- Links shoulder and elbow of a welding robot, standing to one side of both.
- Datum: the common plane of the two reducers' output faces. Their axes are parallel, 580 mm apart.
- Shoulder output: 118 mm across, nine M10 on 94 mm. Elbow output: 94 mm across, nine M8 on 76 mm. The screws go in from the outside, each set on a 4 mm steel ring, and must be covered there, by caps of 142 and 122 mm.
- The reducers' cases, 136 mm across at the shoulder and 113 mm at the elbow, turn against this part and come within 6 mm of the datum plane.
- Each output is open in the middle, 20 mm wide, with the reducer's grease behind it. Its O-ring, of 40 mm bore at the shoulder and 38 mm at the elbow, seals on this part, through which old grease is drained.
- The neighbouring links carry stop ribs that come within 12 mm of the datum plane. They meet two stop pins on this part: M20 × 1.5, 100 mm from the shoulder axis toward the elbow; M16, 86 mm from the elbow axis, 51 mm to the rear and 70 mm down. The pin heads are 20 mm long.
- Two cable clamps, 62 × 26 mm, one M6 each, on the outer side.
- With an axis at zero, a 6 mm gauge drops into a notch on this part and one on the neighbouring link: 84 mm forward of the shoulder axis and 14.5 mm down; 70 mm to the rear of the elbow axis and 12 mm up.
- Peak torque 1,029 N m at the shoulder, 612 N m at the elbow. Every kilogram here loads the shoulder motor.
- 1,500 a year.

Since the shoulder motor lifts this link, it is a hollow casting in A356. Sand casting suits the long closed box: the core is held through two 44 mm openings on the inner side, which stay as they are.

Near its waist the arm is about 104 mm wide and 60 mm thick with 10 mm walls. As a plain box that has a section modulus of 70,000 mm³, so peak torque gives 1,029,000 / 70,000 = 15 MPa. The rounded corners bring the modulus down to about 56,000 mm³, and so the stress up to 1,029,000 / 56,000 = 18 MPa. The openings lie near the middle of the width, where bending stress is low.

Each hub has a 20 mm web between the reducer's face and the steel ring. Ring and screw heads sit in recesses of 116 and 96 mm, closed by the caps. Both reducer seats are milled from one side in one set-up, which keeps the two axes parallel. The seats lie 5 mm below the inner face, and that face stays 7 mm clear of the stop ribs and 1 mm clear of the reducers' cases. Solid bosses take the stop pins' threads. The arm is bowed to the rear.

CAD program (FreeCAD, mm):

```python
"""Upper arm. The origin is on the shoulder axis, and the brief's datum plane is y = -113. x is forward, z runs up to the elbow, and the outer side faces -y."""

import math
import FreeCAD as App
import Part
from FreeCAD import Vector


def circle_of(diameter, count, start=0, centre=(0, 0)):
    turns = [math.radians(start + 360 * k / count) for k in range(count)]
    return [(centre[0] + diameter / 2 * math.cos(t), centre[1] + diameter / 2 * math.sin(t)) for t in turns]


INWARD, OUTWARD = Vector(0, 1, 0), Vector(0, -1, 0)
UPPER_ARM_LENGTH = 580
STOCK = 3  # on cast faces that are machined
DRAFT = 2
LEAD_IN = 0.5
MILLED_PLAY = 0.1  # on milled pilots and spigots
PITCH = {4: 0.7, 6: 1.0, 16: 2.0, 20: 1.5}  # ISO 261; M20 is fine
TAP_DRILL = {4: 3.3, 6: 5.0, 16: 14.0, 20: 18.5}
CLEAR = {8: 9, 10: 11}  # ISO 273
CARRIER_SCREWS = 9
CARRIER_FACE = -113  # both ends of the upper arm bear here
SHOULDER_NOTCH, ELBOW_NOTCH = (84, -14.5), (-70, 12)  # from the axes
ARM_INNER, ARM_PARTING, ARM_OUTER, ARM_WALL = -108, -128, -172, 10
ARM_ROWS = [(0, -72, 72), (66, -85, 54), (115, -91, 36), (215, -95, 18), (330, -88, 16), (400, -80, 23), (480, -70, 40), (580, -58, 58)]  # z, back, front
ARM_OPENINGS, ARM_OPENING, ARM_DRAIN_AT = [(-36, 217), (-36, 335)], 44, (-66, 140)
ELBOW_AT = (0, UPPER_ARM_LENGTH)
HUB_WEB = -133
# at, radius, recess, cap, cap circle, carrier, carrier screw circle, carrier screw
SHOULDER_HUB = ((0, 0), 86, 116, 142, 130, 118, 94, 10)
ELBOW_HUB = (ELBOW_AT, 73, 96, 122, 110, 94, 76, 8)
ARM_CLAMPS, ARM_CLAMP_LEVEL = [(-34, 170), (-28, 420)], -180
BUFFERS = [((0, 100), 20, 36), (circle_of(172, 1, -126, ELBOW_AT)[0], 16, 22)]  # at, thread, stud
SPARE_BOSS, SPARE_BOSS_AT = 30, (-54, 88)  # beside the shoulder's stop pin
HUB_DIMPLE = 4.5


def spline(points, start, end):
    """A cubic curve through points at even steps of its parameter, with these derivatives at its ends."""
    last = len(points) - 1
    poles = [points[0], points[0] + start * (1 / 3), *points[1:-1], points[-1] - end * (1 / 3), points[-1]]
    for _ in range(40):
        for k in range(1, last):
            a = 1 / 4 if k == 1 else 1 / 6
            b = 1 / 4 if k == last - 1 else 1 / 6
            poles[k + 1] = (points[k] - poles[k] * a - poles[k + 2] * b) * (1 / (1 - a - b))
    curve = Part.BSplineCurve()
    curve.buildFromPolesMultsKnots(poles, [4] + [1] * (last - 1) + [4], [float(k) for k in range(last + 1)], False, 3)
    return curve.toShape()


def section(z, back, front, outer, inner, slope):
    """The outline across the arm at z: back to front wide at the parting, nearly square on the inner side and full on the outer. Both halves lean in from the parting by slope, the draft."""
    x, half, edges = (back + front) / 2, (front - back) / 2, []
    for high, power in ((inner - ARM_PARTING, 7), (outer - ARM_PARTING, 3.2)):
        lean = min(slope * abs(high), 0.6 * half)
        turns = [k * math.pi / 400 for k in range(401)]
        rise = [abs(math.sin(t)) ** (2 / power) if 0 < k < 400 else 0 for k, t in enumerate(turns)]
        fine = [Vector(x + (half - lean * r) * math.copysign(abs(math.cos(t)) ** (2 / power), math.cos(t)), ARM_PARTING + high * r, z) for t, r in zip(turns, rise)]
        run = [0]
        for a, b in zip(fine, fine[1:]):
            run.append(run[-1] + (b - a).Length)
        points = [fine[0]]
        for k in range(1, 12):
            s = run[-1] * k / 12
            i = sum(r <= s for r in run) - 1
            points.append(fine[i] + (fine[i + 1] - fine[i]) * ((s - run[i]) / (run[i + 1] - run[i])))
        points.append(fine[-1])
        ways = [Vector(-lean, way * high, 0).normalize() * (run[-1] / 12) for way in (1, -1)]
        edges.append(spline(points, *ways))
    return Part.Wire(edges)


def rounded(s, depth):
    """Rows that close the end s over depth, flat with an edge of that radius."""
    z, back, front, outer, inner = s
    out = []
    for f in (0.12, 0.2, 0.3, 0.4, 0.5, 0.6, 0.7, 0.8, 0.87, 0.93, 0.97, 0.99, 1):
        edge = abs(depth) * (1 - f)
        out.append((z + depth * (1 - math.sqrt(1 - f * f)), back + edge, front - edge, outer + edge, inner - edge))
    return out


def even(rows):
    """Rows at even steps, on curves that pass through the given ones and never overshoot them: a loft through uneven sections bulges."""
    steps = [math.hypot(b[0] - a[0], max(abs(v - u) for u, v in zip(a[1:], b[1:]))) for a, b in zip(rows, rows[1:])]
    rates = [[(v - u) / h for u, v in zip(a, b)] for a, b, h in zip(rows, rows[1:], steps)]
    slopes = [rates[0], *([2 * p * q / (p + q) if p * q > 0 else 0 for p, q in zip(a, b)] for a, b in zip(rates, rates[1:])), rates[-1]]
    out, count = [], min(max(round(sum(steps) / 15), 20), 40)
    for i in range(count):
        s, k = i * sum(steps) / (count - 1), 0
        while k < len(steps) - 1 and s > steps[k]:
            s, k = s - steps[k], k + 1
        t, h = s / steps[k], steps[k]
        out.append([(1 + 2 * t) * (1 - t) ** 2 * a + t * (1 - t) ** 2 * h * p + t * t * (3 - 2 * t) * b + t * t * (t - 1) * h * q
                    for a, b, p, q in zip(rows[k], rows[k + 1], slopes[k], slopes[k + 1])])
    return out


def body(rows, draft=1.5):
    """A smooth solid along the arm through rows (z, back, front, outer, inner)."""
    rows = even(rows)
    near = [(rows[max(k - 1, 0)], rows[min(k + 1, len(rows) - 1)]) for k in range(len(rows))]
    steep = [min(math.hypot(1, max(abs(b[1] - a[1]), abs(b[2] - a[2])) / (b[0] - a[0])), 4) for a, b in near]
    return Part.makeLoft([section(*r, math.tan(math.radians(draft)) * s) for r, s in zip(rows, steep)], True, False, False, 8)


def revolved(outline, at):
    """A solid of revolution about the line along Y at (x, z), from (radius, y) points."""
    points = [Vector(at[0] + r, y, at[1]) for r, y in outline]
    face = Part.Face(Part.makePolygon(points + points[:1]))
    return face.revolve(Vector(at[0], 0, at[1]), INWARD, 360)


def rounded_rectangle(size, corner, y, at):
    """A rectangle with rounded corners, square to Y."""
    arcs, edges = [], []
    for k, (i, j) in enumerate(((1, 1), (-1, 1), (-1, -1), (1, -1))):
        x, z = at[0] + i * (size[0] / 2 - corner), at[1] + j * (size[1] / 2 - corner)
        turns = [(k + part) * math.pi / 2 for part in (0, 0.5, 1)]
        arcs.append([Vector(x + corner * math.cos(t), y, z + corner * math.sin(t)) for t in turns])
    for a, b in zip(arcs, arcs[1:] + arcs[:1]):
        edges += [Part.Arc(*a).toShape(), Part.LineSegment(a[2], b[0]).toShape()]
    return Part.Wire(edges)


def pad(size, corner, height, level, at, draft):
    """A block with rounded corners that rises outward from level, drafted."""
    d = height * math.tan(math.radians(draft))
    base = rounded_rectangle(size, corner, level, at)
    top = rounded_rectangle((size[0] - 2 * d, size[1] - 2 * d), corner - d, level - height, at)
    return Part.makeLoft([base, top], True, True)


def corner_arc(a, b, c, radius):
    """Start, middle and end of the arc that rounds the corner b between a and c."""
    u, v = (a - b).normalize(), (c - b).normalize()
    half = u.getAngle(v) / 2
    reach = radius / math.tan(half)
    return [b + u * reach, b + (u + v).normalize() * (radius / math.sin(half) - radius), b + v * reach]


def hub_blank(hub):
    at, radius, cap = hub[0], hub[1], hub[3]
    rim = cap / 2 + 1
    p = [Vector(at[0] + r, y, at[1]) for r, y in (
        (0, ARM_OUTER - STOCK), (rim, ARM_OUTER - STOCK), (rim + 3, -156), (radius - 1, -148),
        (radius, ARM_PARTING), (radius - 1, ARM_INNER + STOCK), (0, ARM_INNER + STOCK))]
    lower, upper = corner_arc(p[1], p[2], p[3], 7), corner_arc(p[2], p[3], p[4], 7)
    edges = [Part.Arc(*lower).toShape(), Part.LineSegment(lower[2], upper[0]).toShape(), Part.Arc(*upper).toShape()]
    edges += Part.makePolygon([upper[2], p[4], p[5], p[6], p[0], p[1], lower[0]]).Edges
    return Part.Face(Part.Wire(edges)).revolve(Vector(at[0], 0, at[1]), INWARD, 360)


def in_hollow(edge):
    """Whether the edge runs where the arm meets the elbow hub, or round the foot of a clamp pad."""
    centre, ends = edge.CenterOfMass, edge.Vertexes
    if all(500 < v.Z < 570 for v in ends):
        return True
    return any(abs(centre.x - x) < 37 and abs(centre.z - z) < 18 for x, z in ARM_CLAMPS) and all(v.Y > -182 for v in ends)


def tapped(way, level, at, d, depth):
    """A tapped hole in the face at level that looks along way, 1 for +Y and -1 for -Y."""
    r, core, deep = d / 2, TAP_DRILL[d] / 2, depth + 3 * PITCH[d]
    outline = [(0, 0), (r, 0), (r, depth), (core, depth), (core, deep), (0, deep + 0.6 * core)]
    return revolved([(radius, level - way * down) for radius, down in outline], at)


def arm_rows():
    return [(z, back, front, ARM_OUTER + 1, ARM_INNER - 3) for z, back, front in ARM_ROWS]


def upper_arm_outside():
    arm = body(arm_rows(), DRAFT)
    hubs = [hub_blank(hub) for hub in (SHOULDER_HUB, ELBOW_HUB)]
    pads = [pad((72, 34), 8, 28, ARM_CLAMP_LEVEL + 25, at, 4) for at in ARM_CLAMPS]
    arm = arm.fuse(hubs + pads)
    arm = arm.makeFillet(5, [e for e in arm.Edges if in_hollow(e)])
    bosses = [Part.makeCone(thread + 1.6, thread + 1, 23, Vector(at[0], ARM_PARTING, at[1]), INWARD) for at, thread, stud in BUFFERS]
    bosses.append(Part.makeCone(SPARE_BOSS / 2 + 0.6, SPARE_BOSS / 2, 23, Vector(SPARE_BOSS_AT[0], ARM_PARTING, SPARE_BOSS_AT[1]), INWARD))
    return arm.fuse(bosses)


def upper_arm_room():
    outside = arm_rows()[2:-1]
    rows = []
    for k, r in enumerate(outside):
        a, b = outside[max(k - 1, 0)], outside[min(k + 1, len(outside) - 1)]
        rows.append((r[0], *(r[i] + ARM_WALL * math.hypot(1, (b[i] - a[i]) / (b[0] - a[0])) * (1 if i % 2 else -1) for i in range(1, 5))))
    first = (rows[0][0] + ARM_WALL, *rows[0][1:])
    last = (rows[-1][0] - ARM_WALL, *rows[-1][1:])
    edge = 16 - ARM_WALL
    return body(rounded(first, edge) + rows[1:-1] + rounded(last, -edge)[::-1])


arm = upper_arm_outside()
arm = arm.cut(upper_arm_room())
arm = arm.cut([Part.makeCylinder(ARM_OPENING / 2, 25, Vector(x, ARM_INNER - 25, z), INWARD) for x, z in ARM_OPENINGS])

# Hub faces and buffer seats
arm = arm.cut(Part.makeBox(200, 10, 800, Vector(-100, ARM_INNER, -100)))

holes = []
for at, radius, recess, cap, cap_circle, carrier, circle, screw in (SHOULDER_HUB, ELBOW_HUB):
    x, z = at
    # Cap seat
    arm = arm.cut(Part.makeCylinder((cap + 14) / 2, 10, Vector(x, ARM_OUTER, z), OUTWARD))
    # Screw recess
    arm = arm.cut(Part.makeCylinder(recess / 2, 45, Vector(x, HUB_WEB, z), OUTWARD))
    # Carrier seat
    r = (carrier + MILLED_PLAY) / 2
    arm = arm.cut(revolved([(0, CARRIER_FACE), (r, CARRIER_FACE), (r, ARM_INNER - LEAD_IN), (r + LEAD_IN, ARM_INNER), (0, ARM_INNER)], at))
    # Dimples
    arm = arm.cut(Part.makeCone(8, 12, 10 + HUB_DIMPLE, Vector(x, HUB_WEB + HUB_DIMPLE, z), OUTWARD))
    arm = arm.cut(Part.makeCone(8, 12, 10 + HUB_DIMPLE, Vector(x, CARRIER_FACE - HUB_DIMPLE, z), INWARD))
    # Grease drain
    holes.append(Part.makeCylinder(4, 11.5, Vector(x, HUB_WEB + HUB_DIMPLE, z), INWARD))
    # Carrier screws
    holes += [Part.makeCylinder(CLEAR[screw] / 2, 20.5, Vector(u, HUB_WEB, v), INWARD) for u, v in circle_of(circle, CARRIER_SCREWS, 0, at)]
    # Cap screws
    holes += [tapped(-1, ARM_OUTER, spot, 4, 10) for spot in circle_of(cap_circle, 4, 45, at)]

# Clamp seats
arm = arm.cut([Part.makeBox(80, 4, 42, Vector(x - 40, ARM_CLAMP_LEVEL - 4, z - 21)) for x, z in ARM_CLAMPS])

# With the axis at zero, a 6 mm gauge drops into the notches of both its links.
for hub, (x, z) in ((SHOULDER_HUB, SHOULDER_NOTCH), (ELBOW_HUB, ELBOW_NOTCH)):
    notch = Part.Face(rounded_rectangle((14, 6), 2, ARM_INNER - 5, (x, hub[0][1] + z)))
    arm = arm.cut(notch.extrude(Vector(0, 6, 0)))

# Buffer studs, drain and clamp screws
holes += [tapped(1, ARM_INNER, at, thread, stud + 3) for at, thread, stud in BUFFERS]
holes.append(Part.makeCylinder(7, 21.5, Vector(ARM_DRAIN_AT[0], ARM_INNER - 21.5, ARM_DRAIN_AT[1]), INWARD))
holes += [tapped(-1, ARM_CLAMP_LEVEL, at, 6, 11) for at in ARM_CLAMPS]
arm = arm.cut(holes)

result = arm
Part.show(result)
```
